An oven of up to 850 kg stands on two sills; this is the left one. Measure x inward from the line through its feet, and y from the body's front.

- On top, the frame's posts and lowest bearer stand between x = -56.5 and -18.4, from y = 1.5 to 888.5, cross rails inward of them.
- Two M16 levelling feet come from below at y = 58 and 832. Their threaded bosses sit on top.
- Two swivel castors sit at x = 0, y = 175 and 715. Their plates are 85 wide and 100 long, with 9 mm holes on 60 x 80. The wheels trail by 30 mm.
- The floor pan on top has M5 screws at x = 35 and y = 100, 445 and 790.

When the oven rocks on two castors, each bears 425 kg. The skin's front bend has a 2 mm inner radius. 150 a year.

The sill has to carry feet and castors that stand inside the line of the posts, so it works as a short cantilever. The worst case is a wheel swivelled inward, 48.4 mm from the bearer's face. Over the 100 mm of the castor's plate that gives 4,170 x 48.4 / (100 x 9.525² / 6) = 133 MPa. S235 flat bar of 9.525 mm bears this; at 6.35 mm it would be 300 MPa, beyond yield.

At 101.6 mm wide it reaches 45.1 mm inside the feet's line, which covers the castor plates. It starts 2 mm behind the posts' front, clear of the skin's bend.

The castor holes are tapped M8, because the bearer stands over the outer row and leaves no room for nuts. The feet pass through plain 17.5 mm holes, since their threads are in the bosses. The M5 floor holes are tapped from a template after welding, so distortion doesn't shift them.

The model, in CadQuery:

```python
"""Left sill."""

import cadquery as cq

SKIN = 1.52
BEND_R = 2
CLEAR = {3: 3.4, 4: 4.5, 5: 5.5, 6: 6.6, 8: 9, 16: 17.5, 18: 18.5}
HALF = 570
DEPTH = 890
SILL_W, SILL_T = 101.6, 9.525
FRAME_X = HALF - SKIN
FRAME_FRONT = SKIN
FRAME_REAR = DEPTH - SKIN
FLOOR_SCREW_X = 477
FLOOR_SCREW_Y = (100, 445, 790)
FOOT_X = 512
FOOT_Y = (58, DEPTH - 58)
CASTOR_Y = (175, DEPTH - 175)
CASTOR_BOLTS = (60, 80)

side = -1

front = FRAME_FRONT + BEND_R
castor_holes = [
    (u * CASTOR_BOLTS[0] / 2, y + v * CASTOR_BOLTS[1] / 2)
    for y in CASTOR_Y
    for u in (-1, 1)
    for v in (-1, 1)
]

result = (
    cq.Workplane("XY", origin=(side * (FRAME_X - FOOT_X), front, 0))
    .box(SILL_W, FRAME_REAR - front, SILL_T, centered=False)
    .faces(">Z")
    .workplane(origin=(0, 0, 0))
    .pushPoints([(0, y) for y in FOOT_Y])
    .hole(CLEAR[16])
    .pushPoints(castor_holes)
    .hole(8)
    .pushPoints([(side * (FLOOR_SCREW_X - FOOT_X), y) for y in FLOOR_SCREW_Y])
    .hole(5)
)
```
